Two ornamental lenses sit beside the real one on a toy drone's camera, and from arm's length they should pass for glass. Each is glued into a round hole 4.2 mm across. Measured from the floor of that hole, the trim plate around it is 1.0 mm thick and a raised ring brings the edge to 1.3 mm. The floor has a central recess 2.2 mm wide and 0.5 mm deep. There is no load beyond a fingertip wiping over it. We use 200,000 a year.

To pass for glass it needs a deep colour and a curved highlight, so I mould it in dark violet polycarbonate, which takes a high gloss and stands knocks.

It is a 4.0 mm disc, 0.1 mm clear of its hole all round. The cylindrical part is 1.2 mm high, so its edge ends 0.1 mm below the ring and stays hidden. On top is a shallow dome 0.4 mm high, which brings the crown to 1.6 mm, 0.3 above the ring, where it catches the light.

The back is flat for the glue. The sprue enters in its middle, out of sight, and the stub stands in the floor's recess, so the lens still seats flat.

The part in CadQuery (millimetres):

```python
"""Dummy lens."""

import cadquery as cq

PLATE = 1.2  # height of the cylindrical part
DUMMY_D = 4

high = 0.4
radius = (DUMMY_D * DUMMY_D / 4 + high * high) / (2 * high)

ball = cq.Workplane("XY").sphere(radius).translate((0, 0, PLATE + high - radius))
lens = cq.Workplane("XY").circle(DUMMY_D / 2).extrude(PLATE + high).intersect(ball)

result = lens
```
